A driverless stacker carries its controls at head height behind the mast. I need the enclosure's rear face and sides, with their support from the mast. It holds about 50 kg with a sensor tower on its roof.

x runs from the fork face toward the rear, y from the centreline, heights from the ground.

- Mast: pads at y ±357, M8 holes at x 228, heights 975, 1,025, 1,395, 1,445.
- Separate floor and roof at 1,494 and 1,870; the side toward the mast is open.
- Facing rear: a screen needing 186 × 126 at height 1,615. Above it, control units fill y ±265 from 1,720 to 1,836 and must come out rearward. A separate 2 mm cover closes their way out; its top edge, 520 wide, is bent over onto the roof.
- Each side, x 255: 22.3 mm devices at 1,757 and 1,627; one side also 1,818.
- A clear guard, front face at x 318, takes M6 screws at y ±322, heights 975 and 1,455.

Room: y ±380, x to 600; below 945, x to 287. People pass close by. 150 a year.

One 3 mm sheet of DC01 makes both the wrap and its support. The sides run on down the mast as posts, so no separate brackets are needed. All openings are laser-cut in the flat.

The inner faces are 714 apart and land on the mast's pads. Each post is an angle: 118 mm of side and a flange turned in by 65, which stiffens it and carries the guard's nuts. A 6 mm slit under the box frees that flange for bending. Below 945 only a strip to x 286 goes on.

The rear face stands at x 540, and its corners are rolled to radius 80, because they are at head height. An opening of 544 by 140 above the screen lets every unit out. The top edge of this face is 2 mm lower over the middle 524, which leaves room for the bend of a cover over that opening. The outline and the large openings are chamfered by 0.3. Round holes stay as cut, because clinch nuts need a sharp edge.

Each side has three free corners: at x 200, heights 890 and 1,870, and at x 286, height 890. People pass close by, and a square corner would keep a sharp edge across the sheet, which the chamfer leaves out. So these six are cut to radius 5, and the chamfer runs on round them.

The model, in build123d:

```python
"""Housing."""

import math
from functools import cache
from build123d import *

SIDES = (-1, 1)
CLEAR = {3: 3.4, 4: 4.5, 5: 5.5, 6: 6.6, 8: 9, 10: 11, 12: 13.5, 16: 17.5}  # clearance holes, ISO 273
CLINCH = {5: (6.4, 8.7, 2), 6: (8.7, 11, 4)}  # self-clinching nuts: hole, body, height
EDGE_BREAK = 0.3  # on the cut edges of the outer plates, where a hand meets them
FREE_CORNER_R = 5  # on the sides' free corners, which people pass close by
BODY_X0 = 288
STEP_Z = 882
SHEET_T = 3  # covers and housings
MAST_X = 170
RAIL_D = 100
RAIL_X1 = MAST_X + RAIL_D / 2
POST_BARS = (1000, 1420)
HOUSING_X0, HOUSING_X1, HOUSING_Y, HOUSING_R, HOUSING_Z = 200, 540, 360, 80, (1494, 1870)
POST_X1, POST_Z, POST_FLANGE_Y = 318, 945, 295
RED_T = 2
RED_FLANGE_Y = 260
SERVICE_Y, SERVICE_Z = 272, (1712, 1852)  # the opening behind the red cover
SCREEN_Z = 1615
SCREEN_CUT = (186, 126)
BUTTON_X, STOP_Z, KEY_Z, SIDE_LAMP_Z, BUTTON_HOLE = 255, 1757, 1818, 1627, 22.3  # IEC 60947-5-1 panel holes
GUARD_SCREWS = [(y, z) for y in (-322, 322) for z in (975, 1455)]
WAY = {"x": Vector(1, 0, 0), "y": Vector(0, 1, 0), "z": Vector(0, 0, 1)}
SKETCH_ON = {"x": Plane.YZ, "y": Plane.XZ, "z": Plane.XY}
CUT = Mode.SUBTRACT


def moved_by(points, du, dv):
    return [(p[0] + du, p[1] + dv, *p[2:]) for p in points]


def outline(corners):
    """A sketch face through corners (u, v), or (u, v, radius) where it is rounded."""
    points, runs = [Vector(*c[:2]) for c in corners], []
    for k, (corner, here) in enumerate(zip(corners, points)):
        if len(corner) < 3 or not corner[2]:
            runs.append([here])
            continue
        back, on = (points[k - 1] - here).normalized(), (points[(k + 1) % len(points)] - here).normalized()
        half = math.acos(back.dot(on)) / 2
        reach = corner[2] / math.tan(half)
        runs.append([here + back * reach, here + (back + on).normalized() * corner[2] * (1 / math.sin(half) - 1), here + on * reach])
    edges = []
    for before, run in zip(runs[-1:] + runs, runs):
        if (run[0] - before[-1]).length > 1e-6:
            edges.append(Edge.make_line(before[-1], run[0]))
        if len(run) == 3:
            edges.append(Edge.make_three_point_arc(*run))
    return Face(Wire(edges))


def rect(u0, u1, v0, v1, r=0):
    return [(u0, v0, r), (u1, v0, r), (u1, v1, r), (u0, v1, r)]


def pad(axis, start, end, *sketches, mode=Mode.ADD):
    """Extrudes sketches from start to end along an axis. They are drawn in (y, z), (x, z) or (x, y)."""
    faces = [Pos(WAY[axis] * start) * (SKETCH_ON[axis] * (s if isinstance(s, Face) else outline(s))) for s in sketches]
    extrude(faces, amount=end - start, dir=WAY[axis], mode=mode)


def boss(axis, start, end, d, centres=((0, 0),), mode=Mode.ADD):
    pad(axis, start, end, *[Pos(*c) * Face(Wire.make_circle(d / 2)) for c in centres], mode=mode)


def holes(axis, start, end, d, centres=((0, 0),)):
    boss(axis, start, end, d, centres, CUT)


def folded(path, t, r):
    """The section of a bent plate. path is its right-hand face; r is the inside radius of each bend."""
    points = [Vector(*p) for p in path]
    ways = [(b - a).normalized() for a, b in zip(points, points[1:])]
    right, left = [], []
    for k, p in enumerate(points):
        before, after = ways[max(k - 1, 0)], ways[min(k, len(ways) - 1)]
        mitre = Vector(-before.Y - after.Y, before.X + after.X) * (t / (1 + before.dot(after)))
        turn = before.cross(after).Z
        right.append((p.X, p.Y, 0 if abs(turn) < 1e-9 else r + t * (turn > 0)))
        left.append((p.X + mitre.X, p.Y + mitre.Y, 0 if abs(turn) < 1e-9 else r + t * (turn < 0)))
    return right + left[::-1]


def break_edges(plate, t, size, all_round=False):
    """Chamfers the outline and the openings of a plate of thickness t on both faces; all_round: its corners and laser-cut holes too. Size 0 leaves the plate as cut."""
    beside = {}
    for face in plate.faces():
        for edge in face.edges():
            beside.setdefault(edge, []).append(face.normal_at(edge @ 0.5))
    cut = lambda edge: all_round and 2 * edge.radius >= t if edge.is_closed else all_round or abs(edge.length - t) > 1e-3
    rim = [edge for edge, ways in beside.items() if cut(edge) and abs(ways[0].dot(ways[-1])) < 0.5]
    if size:
        chamfer(rim, size)


POST_SCREWS = (-25, 25)
POST_HOLES = [(RAIL_X1 + 8, z + dz) for z in POST_BARS for dz in POST_SCREWS]


def housing_plan(x0, inset):
    y, x = HOUSING_Y - inset, HOUSING_X1 - inset
    return [(x0, -y), (x, -y, HOUSING_R - inset), (x, y, HOUSING_R - inset), (x0, y)]


@cache
def make_housing(edge_break=EDGE_BREAK):
    """The wrap, whose sides run down the mast as posts."""
    low, high = HOUSING_Z
    with BuildPart() as housing:
        pad("z", low, high, housing_plan(HOUSING_X0, 0))
        pad("z", low, high, housing_plan(HOUSING_X0, SHEET_T), mode=CUT)
        for s in SIDES:
            path = [(HOUSING_X0, s * HOUSING_Y), (POST_X1, s * HOUSING_Y), (POST_X1, s * POST_FLANGE_Y)]
            pad("z", POST_Z, low - 6, folded(path[::-s], SHEET_T, SHEET_T))
            pad("y", s * HOUSING_Y, s * (HOUSING_Y - SHEET_T), rect(HOUSING_X0, POST_X1 - 10, low - 6, low), rect(HOUSING_X0, BODY_X0 - 2, STEP_Z + 8, POST_Z))
        pad("x", HOUSING_X1 - SHEET_T, HOUSING_X1, moved_by(rect(-SCREEN_CUT[0] / 2, SCREEN_CUT[0] / 2, -SCREEN_CUT[1] / 2, SCREEN_CUT[1] / 2), 0, SCREEN_Z),
            rect(-SERVICE_Y, SERVICE_Y, *SERVICE_Z, 10), rect(-RED_FLANGE_Y - 2, RED_FLANGE_Y + 2, high - RED_T, high), mode=CUT)  # screen, service opening, room for the red cover's bend
        holes("x", POST_X1 - SHEET_T, POST_X1, CLINCH[6][0], GUARD_SCREWS)
        holes("y", -HOUSING_Y, HOUSING_Y, CLEAR[8], POST_HOLES)
        holes("y", -HOUSING_Y, HOUSING_Y, BUTTON_HOLE, [(BUTTON_X, STOP_Z), (BUTTON_X, SIDE_LAMP_Z)])
        holes("y", -HOUSING_Y, 0, BUTTON_HOLE, [(BUTTON_X, KEY_Z)])
        free = [(HOUSING_X0, high), (HOUSING_X0, STEP_Z + 8), (BODY_X0 - 2, STEP_Z + 8)]  # corners (x, z) of each side
        fillet([e for e in housing.edges().filter_by(Axis.Y) if any(math.dist((e.center().X, e.center().Z), c) < 0.1 for c in free)], FREE_CORNER_R)
        break_edges(housing, SHEET_T, edge_break)
    return housing.part


result = make_housing()
```
